A caster arm of a robotic mower swings through 10 degrees on a 10 mm shaft, and this sleeve carries that shaft through the plastic side wall. From the wall's outer face, the wall is 5.2 mm thick, with a 20.2 mm hole that has two flats 17.2 mm apart. The arm's inner face is 28.5 mm out, and a lever on the shaft begins 15.3 mm in. The shaft runs in two plain bushes, 12 mm outside and 10 mm long. From 22.8 mm out to the arm it has a collar of 11.7 mm, with an O-ring at 24.5 to 26.5 mm out. A flat seal of 26 × 30 × 1 mm keeps the wall tight. In a jolt the arm pushes up with 130 N at 39.5 mm out while the lever pushes up with 340 N at 17 mm in. Rain and mud are constant. 4,000 a year, two per mower.

The two loads nearly balance about the wall, so the inner bush takes their whole 470 N and the 50 N with which the shaft bears the other way on the outer one: about 520 N, or 5 MPa on its 10 × 10 mm. The bushes go at -4.5 and 12.5 mm, in one 11.98 mm bore that also forms the O-ring's track.

Aluminium 6061, turned in one piece and anodised, stands the wet and holds a thread well. An M16 × 1.5 thread inside takes a washer and nut and ends at 15 mm, just short of the lever.

The spigot is 20 mm across with flats at 17 mm, which key it in the wall while the nut is tightened. It is as long as the wall is thick, so the washer meets metal and the plastic isn't crushed. Outside, a 30 mm flange has a step of 0.8 mm that squeezes the seal by a fifth.

The outer tube is 22 mm and ends 0.3 mm before the arm. Four grooves ring it and leave 2.3 mm of wall.

CAD program (CadQuery, mm):

```python
"""Pivot sleeve. Its spigot has two flats that key it in the tub's wall, and takes the nut's load off the plastic."""

import cadquery as cq

SIDES = (-1, 1)  # the spigot's two flats
PAD_Y = 166.5
PAD_T = 5.2
CASTER_Y = 206
ARM_W = 22
ARM_IN = CASTER_Y - ARM_W / 2 - PAD_Y
SLEEVE = [(14.2, -15), (16, -14), (16, -PAD_T), (19, -PAD_T), (20, 0.5 - PAD_T), (20, 0), (26, 0), (26, 0.8), (30, 0.8), (30, 3), (22, 3), (22, ARM_IN - 0.8), (21, ARM_IN - 0.3)]
SLEEVE_GROOVES, SLEEVE_RELIEF = [(16.5, 5 + 5.7 * k, 8.15 + 5.7 * k) for k in range(4)], (13.8, -PAD_T - 2.5, -PAD_T)
SLEEVE_AF, SLEEVE_NECK, SLEEVE_MOUTH = 17, 10.5, 0.6
PIVOT_BUSH = (10.05, 12, 10)
PIVOT_BUSH_Z = (-4.5, 12.5)


def turned(outside, bore):
    """A round piece, from (diameter, z) along its outside and its bore."""
    points = [(d / 2, z) for d, z in [*outside, *bore[::-1]]]
    return cq.Workplane("XZ").polyline(points).close().revolve(360, (0, 0), (0, 1))


def groove(d, z0, z1):
    return cq.Workplane("XY", origin=(0, 0, z0)).circle(d / 2 + 10).circle(d / 2).extrude(z1 - z0)


z0, z1, bore = SLEEVE[0][1], SLEEVE[-1][1], PIVOT_BUSH[1] - 0.02
sleeve = turned(SLEEVE, [(SLEEVE_NECK, z0), (SLEEVE_NECK, PIVOT_BUSH_Z[0]), (bore, PIVOT_BUSH_Z[0]), (bore, z1 - SLEEVE_MOUTH), (bore + SLEEVE_MOUTH, z1)])
for g in (*SLEEVE_GROOVES, SLEEVE_RELIEF):
    sleeve = sleeve.cut(groove(*g))

flats = (
    cq.Workplane("XY", origin=(0, 0, -PAD_T))
    .pushPoints([(0, s * (SLEEVE_AF / 2 + 11) / 2) for s in SIDES])
    .rect(22, 11 - SLEEVE_AF / 2)
    .extrude(PAD_T)
)

result = sleeve.cut(flats)
```
